- Swinging finger of an air gripper; two per gripper, 6,000 a year.
- Datum: pivot axis, along Y. X points outward, Z to the tip.
- Turns on a fixed 5 mm pin between hard plates 18.2 mm apart, from 15° out to 5° in.
- Driven by a hardened roller, 6.97 mm across, at Y −3.3 to −9.1. It moves straight along Z at X −21, from Z +5.6 to −1.9, and is in place before the finger slides in from +X.
- The driving rod's tongue fills Y ±3.25 there. Its 12 mm round shank starts 7.6 mm below the roller's axis. The floor is at Z −9.5.
- The opposing finger pivots at X −42 and is driven on the +Y side.
- Jaws: M6 screws along X at Z 20 and 34.
- Load: 422 N along X at Z 30, either way, with 583 N from the roller.
- Room: up to Z 50.

A roller 21 mm to one side and a jaw above make this a bell crank. It is investment cast in 420 stainless, since a milled block would go mostly to chips, then hardened and ground on sides, bore and fork.

The shank is 18 x 10 mm. The arm is only 5.5 mm thick and lies flush with the −Y side, 0.25 mm clear of the tongue. Turned half round, the same piece serves as the opposing finger.

The fork is 7 mm wide and open at the end, so it slides over the roller. Its lower prong is the weakest place: 583 N x 3.7 mm on 5.5 x 3.4 mm gives about 205 MPa, well within hardened 420.

At 15° out, a straight lower edge would cut 0.9 mm into the rod's shank, so a shallow scoop is taken from it. A 6 mm gusset joins arm and shank. The M6 threads go right through, so jaws fit on either face.

The part in build123d (millimetres):

```python
"""Finger."""

from math import radians, tan
from build123d import *

M6 = (6, 1, 6.4)
EDGE = 0.3  # broken edges
LEAD = 0.5  # lead-in chamfers
PLAY = 0.03  # running fits of ground parts
PIVOT_D = 5
PIVOT_HOLE = PIVOT_D + PLAY  # in cheeks and fingers, for a DIN 5402-3 needle roller
FINGER_T, FINGER_W, FINGER_L = 10, 18, 40
ARM_L, ARM_H, ARM_T, GUSSET = 24, 14, 5.5, 6
TIP_R, HEEL_R, NOSE_R, BLEND_R = 1.5, 3, 2.5, 1
FINGER_EDGE_R, SIDE_CUT = 1.2, 0.2  # each ground side cuts so far into the rounded edges, and leaves a crisp line
ARM_RISE, PRONG_RISE = 0.8, 0.5  # of the lower prong's tip and root, to clear the slot's floor when closed
SCOOP_X, SCOOP_W, SCOOP_DEPTH, SCOOP_R = 15, 8, 1.5, 5  # in the lower edge, to clear the rod's shoulder when open
ARM_ROOT_R = 0.5  # between the arm's inner face and the shank
JAW_HOLES = (20, 34)  # M6, through
FORK_W, FORK_CENTRE = 7, 20  # open slot for the roller, and the centre of its round end
DOWN = (Align.CENTER, Align.CENTER, Align.MAX)


def tap_drill(thread):
    return thread[0] - thread[1]


def drilled(d, depth, point=118):
    """A blind hole down from z = 0, with the drill's point."""
    with BuildPart(mode=Mode.PRIVATE) as hole:
        with BuildSketch(Plane.XZ):
            Polygon((0, 0), (0, -depth - d / 2 / tan(radians(point / 2))), (d / 2, -depth), (d / 2, 0), align=None)
        revolve(axis=Axis.Z)
    return hole.part


def mouth(d):
    """A 90 degree countersink, d across at z = 0."""
    with BuildPart(mode=Mode.PRIVATE) as cone:
        Cone(d / 4, d / 2, d / 4, align=DOWN)
    return cone.part


def tapped(thread, depth, drill=None):
    """A countersunk thread down from z = 0, and its blind core hole if it has one."""
    with BuildPart(mode=Mode.PRIVATE) as hole:
        Cylinder(thread[0] / 2, depth, align=DOWN)
        add(mouth(thread[2]))
        if drill:
            add(drilled(tap_drill(thread), drill))
    return hole.part


def face_at(point, normal):
    return Plane(origin=point, z_dir=normal)


def rounded_outline(corners):
    """A sketch through corners given as x, y and radius."""
    with BuildSketch(mode=Mode.PRIVATE) as outline:
        Polygon(*[(x, y) for x, y, _ in corners], align=None)
        for x, y, radius in corners:
            if radius:
                fillet(outline.vertices().sort_by_distance((x, y, 0))[0], radius)
    return outline.sketch


def finger_blank():
    """Shank and arm between their ground sides, before the arm's inner face, the fork and the holes are cut."""
    x, y, z = FINGER_T / 2, FINGER_W / 2 + SIDE_CUT, ARM_H / 2
    shank = [(x, -z, HEEL_R), (x, FINGER_L, TIP_R), (-x, FINGER_L, TIP_R)]
    arm = [(-x, z + GUSSET, BLEND_R), (-x - GUSSET, z, BLEND_R), (-ARM_L, z, NOSE_R), (-ARM_L, ARM_RISE - z, NOSE_R)]
    scoop = [(-SCOOP_X - SCOOP_W / 2, PRONG_RISE - z, SCOOP_R), (-SCOOP_X, SCOOP_DEPTH - z, SCOOP_R), (-SCOOP_X + SCOOP_W / 2, -z, SCOOP_R)]
    with BuildPart(mode=Mode.PRIVATE) as blank:
        for corners, depth in ((shank + [(-x, -z, TIP_R)], 2 * y), (shank + arm + scoop, SIDE_CUT + ARM_T + ARM_ROOT_R)):
            with BuildSketch(Plane.XZ.offset(y)):
                add(rounded_outline(corners))
            extrude(amount=-depth)
        flanks = blank.faces().sort_by(Axis.Y)
        fillet(flanks[0].edges() + flanks[-1].edges(), FINGER_EDGE_R)
        Box(3 * ARM_L, FINGER_W, 3 * FINGER_L, mode=Mode.INTERSECT)
    return blank.part


with BuildPart() as finger:
    add(finger_blank())

    # Inner face of the arm, with a radius toward the shank
    near, far, face = -FINGER_T / 2, -ARM_L - 1, ARM_T - FINGER_W / 2
    with BuildSketch():
        add(rounded_outline([(near, face, ARM_ROOT_R), (near, 0, 0), (far, 0, 0), (far, face, 0)]))
    extrude(amount=FINGER_L, both=True, mode=Mode.SUBTRACT)

    # Pivot bore and fork
    with BuildSketch(Plane.XZ):
        Circle(PIVOT_HOLE / 2)
        with Locations((-ARM_L, 0)):
            SlotCenterToCenter(2 * (ARM_L - FORK_CENTRE), FORK_W)
            RegularPolygon(FORK_W / 2 + LEAD, 4)
    extrude(amount=FINGER_W / 2, both=True, mode=Mode.SUBTRACT)
    for side in (1, -1):
        with Locations(face_at((0, side * FINGER_W / 2, 0), (0, side, 0))):
            add(mouth(PIVOT_D + 2 * EDGE), mode=Mode.SUBTRACT)

        # Threads for the user's jaws
        with Locations(*[face_at((side * FINGER_T / 2, 0, z), (side, 0, 0)) for z in JAW_HOLES]):
            add(tapped(M6, FINGER_T / 2), mode=Mode.SUBTRACT)

result = finger.part
```
